- Sliding spool behind the fill trigger of a pipette controller. By finger travel it meters suction down to single drops of 0.05 mL.
- Distances in mm, inward from the trigger's face at rest. Stroke: 10.
- Trigger: 1.92 hole, from 6 to 11.5.
- Two O-rings, 2.5 × 1.2, stand still in 4.55 seats: the pump's vent at 29.6, the pipette's side at 39.6.
- Guides: square holes, 2.58 across, at 27.7 to 28.9 and 40.3 to 41.5. The rear guide's inner face, in a 3.9 recess, must stop the stem at rest. At full stroke a wall stands at 52.5.
- At rest the vent is open and the pipette sealed. The vent shuts by about 1.2 of travel; suction starts at about 1.7 and grows to the end.
- A spring pulls the stem outward with 4.2 N at rest. Abusive pushes stop at the trigger.
- 20,000 a year.

One rod has to do two jobs in order: shut the vent, then open the suction gradually. Its profile along the stroke does both. It is turned from stainless 303, which cuts cleanly and does not rust, and the groove is milled.

- **Lands:** 2.5 mm, which squeezes each ring to 1.025 mm, or 15%.
- **Waist:** 1.6 mm, under the vent ring at rest. The seated ring's hole is 4.55 − 2.4 = 2.15 mm, so air passes freely. Cones 1.2 mm long lead the ring back onto the land without nicking it.
- **Groove:** a 60 degree V, from nothing at 38.1 mm to 0.44 mm deep at the waist. Its tip starts 1.5 mm short of the pipette's ring, so the vent shuts first. The V's area grows with the square of its depth, which makes the start of suction the finest.
- **Head:** 3.3 mm across. It cannot pass the 2.58 mm square hole, so it sets the rest position.
- **Tang:** 2.0 mm, pressed into the trigger's 1.92 mm hole.

The part in build123d (millimetres):

```python
"""Valve stem."""

import math
from build123d import *

STROKE = 10  # until the fill trigger is nearly flush with the grip
SECOND_STOP = 5  # from the shoulder to the valve block's front end at rest; chosen for the drain trigger's stem, which has the same shoulder. Here it keeps the shoulder 1.1 short of the vent ring's middle at full stroke, so that the vent stays shut
SNOUT = 23.5
VENT_RING = 29.6
RING_SEAT_W = 1.4
NOSE_RING = VENT_RING + STROKE
GLAND_FLOOR = 1.2
GLAND_SEATS = (VENT_RING - RING_SEAT_W / 2, NOSE_RING + RING_SEAT_W / 2)
STEM_D, TANG_D, WAIST_D, STEM_HEAD_D, STEM_CONE = 2.5, 2, 1.6, 3.3, 1.2
STEM_START, STEM_SHOULDER, STEM_HEAD = 6, SNOUT - SECOND_STOP, GLAND_SEATS[1] + GLAND_FLOOR
STEM_END = STEM_HEAD + 0.6
V_ANGLE = 60
VALVE_STEM = (VENT_RING - 0.3, VENT_RING + 0.3), [(NOSE_RING - 1.5, 0.44)]  # vent shut at 1.2 of the stroke, suction from 1.7 on


def turned(*points, rounds=()):
    """A solid about z from corners (r, z); rounds are (corner's number, radius)."""
    with BuildPart() as part:
        with BuildSketch(Plane.XZ) as profile:
            Polygon(*points, align=None)
            for k, radius in rounds:
                fillet(profile.vertices().sort_by_distance((*points[k], 0))[0], radius)
        revolve(axis=Axis.Z)
    return part.part


def stem_profile(waist):
    """Corners (r, z) from the trigger's end. The tang is knurled, to bite in the trigger; the head keeps the stem in the block."""
    r, (start, end) = STEM_D / 2, waist
    return [(TANG_D / 2 - 0.15, STEM_START), (TANG_D / 2, STEM_START + 0.4), (TANG_D / 2, STEM_SHOULDER), (r, STEM_SHOULDER), (r, start - STEM_CONE),
            (WAIST_D / 2, start), (WAIST_D / 2, end), (r, end + STEM_CONE), (r, STEM_HEAD), (STEM_HEAD_D / 2, STEM_HEAD), (STEM_HEAD_D / 2, STEM_END)]


def groove_floor(waist, tip, depth):
    """Points (r, z) along the bottom of a V groove: its tip, its deepest place, and where it runs out in the waist."""
    z, way = (waist[1], -1) if tip > waist[1] else (waist[0], 1)
    return [(STEM_D / 2, tip), (STEM_D / 2 - depth, z), (WAIST_D / 2 + 0.05, z + way * 3 * depth ** 2)]


def make_stem(waist, grooves):
    """Air passes an O-ring freely over the waist, and sparingly along a groove. The lands are greased."""
    half = math.tan(math.radians(V_ANGLE / 2))
    with BuildPart() as stem:
        add(turned((0, STEM_START), *stem_profile(waist), (0, STEM_END)))
        for groove in grooves:
            vees = [Wire.make_polygon([(r, 0, z), (r + 1, half, z), (r + 1, -half, z)]) for r, z in groove_floor(waist, *groove)]
            add(Solid.make_loft(vees, ruled=True), mode=Mode.SUBTRACT)
    return stem.part


result = make_stem(*VALVE_STEM)
```
